This cover forms both sides and the roof of the cabinet on a wall plastering robot, 200 a year, and keeps mortar off the battery and electrics. Take the bottom edge, the front face and the centre plane as datums: the cabinet is 550 mm wide and 450 mm deep including a 1.5 mm panel at each end, and its roof is 535 mm up. Doors of 373 × 419 mm close both sides, centred 211.5 mm back and 253.5 mm up. A leaning stay, 60 mm wide, comes through the roof 215 mm back and sweeps 54 mm to front and rear. A rubber bellows closes the roof round it; its foot, 108 mm wide and 130 mm deep, is centred there and glued to the roof. A console, 406 mm wide, stands on the roof from 281 to 450 mm back, and its wiring comes up from below. The floor tray inside has M4 threads 11 mm up, at 33, 128, 223, 318 and 413 mm back on each side.

Mortar falls on the roof, so I make sides and roof from one strip and have no seam at the shoulders. It is 1.5 mm DC01, laser-cut, with both shoulders rolled to 45 mm outside radius, then welded to its neighbours and powder coated.

- The strip is 447 mm deep, which leaves room for the two end panels.
- The door openings are 377 × 423 mm, a 2 mm gap all round. They end 25 mm below the start of the rolled shoulder, so the doors close on flat sheet.
- The stay's opening is 80 × 114 mm. It leaves 3 mm beyond the sweep at front and rear.
- The console's opening is 380 × 136 mm, which leaves a rim of roof under its walls.
- Ten 5.5 mm holes take the M4 screws with 1.5 mm of play, since a welded cabinet won't match the tray exactly.

The model, in build123d:

```python
"""Cabinet wrap."""

import math
from build123d import *

X = Vector(1, 0, 0)
Z = Vector(0, 0, 1)
SIDES = (-1, 1)
TUBE = 40
SKIN = 1.5
HALF, LENGTH, DECK = 275, 450, 305
ROOF = 840
SHOULDER = 45
SKIRT_Z = 316
SKIRT_HOLE = 5.5
SKIRT_Y = (33, 128, 223, 318, 413)
DOOR_Y = 211.5
DOOR_Z = 558.5
DOOR_W = 377
DOOR_H = 423
CONSOLE_FRONT = 281
MAST_Y = -74
MAST_BACK = MAST_Y + TUBE / 2
EYE_Z = 1662
PAD_T = 20
PILLOW_H = 33.3
EYE_Y = MAST_BACK + PAD_T + PILLOW_H
STAY_ANGLE = 14.7
STAY_AT_ROOF = EYE_Y + (EYE_Z - ROOF) * math.tan(math.radians(STAY_ANGLE))
HIGH = (Align.CENTER, Align.CENTER, Align.MAX)
CUT = Mode.SUBTRACT


def on(point, up, x=None):
    """A place whose z axis is up."""
    return Location(Plane(Vector(point), x_dir=x, z_dir=up))


def drill(d, depth, *places):
    with Locations(*places):
        Cylinder(d / 2, depth, align=HIGH, mode=CUT)


def outline(points):
    """A face through (u, v) corners; a third number rounds that corner."""
    face = Face(Wire.make_polygon([p[:2] for p in points]))
    for u, v, radius in (p for p in points if len(p) == 3):
        face = face.fillet_2d(radius, [face.vertices().sort_by_distance((u, v, 0))[0]])
    return face


def rectangle(u0, u1, v0, v1, radius=0):
    return [(u, v, radius) if radius else (u, v) for u, v in ((u0, v0), (u1, v0), (u1, v1), (u0, v1))]


def prism(plane, points, depth, mode=Mode.ADD):
    extrude(plane * outline(points), depth, dir=plane.z_dir, mode=mode)


def folded(path, t, radius):
    """The section of a bent sheet that lies to the left of the path; radius is the inner one."""
    points = [Vector(p) for p in path]
    left = [Z.cross((b - a).normalized()) for a, b in zip(points, points[1:])]
    near, far = [path[0]], [tuple(points[0] + left[0] * t)[:2]]
    for p, a, b in zip(points[1:], left, left[1:]):
        q, turns_left = p + (a + b) * (t / (1 + a.dot(b))), a.cross(b).Z > 0
        near.append((p.X, p.Y, radius + t * turns_left))
        far.append((q.X, q.Y, radius + t * (not turns_left)))
    return [*near, path[-1], tuple(points[-1] + left[-1] * t)[:2], *reversed(far)]


high = ROOF - DECK
with BuildPart() as wrap:
    prism(Plane.XZ.offset(-SKIN), folded([(HALF, 0), (HALF, high), (-HALF, high), (-HALF, 0)], SKIN, SHOULDER - SKIN), 2 * SKIN - LENGTH)
    prism(Plane.YZ.offset(-HALF), rectangle(DOOR_Y - DOOR_W / 2, DOOR_Y + DOOR_W / 2, DOOR_Z - DECK - DOOR_H / 2, DOOR_Z - DECK + DOOR_H / 2, 1), 2 * HALF, CUT)
    roof = Plane.XY.offset(high - SKIN)
    prism(roof, rectangle(-40, 40, STAY_AT_ROOF - 57, STAY_AT_ROOF + 57, 5), SKIN, CUT)  # under the bellows
    prism(roof, rectangle(-190, 190, CONSOLE_FRONT + 17, LENGTH - 16, 8), SKIN, CUT)  # under the console
    drill(SKIRT_HOLE, SKIN, *[on((s * HALF, y, SKIRT_Z - DECK), s * X) for s in SIDES for y in SKIRT_Y])

result = wrap.part
```
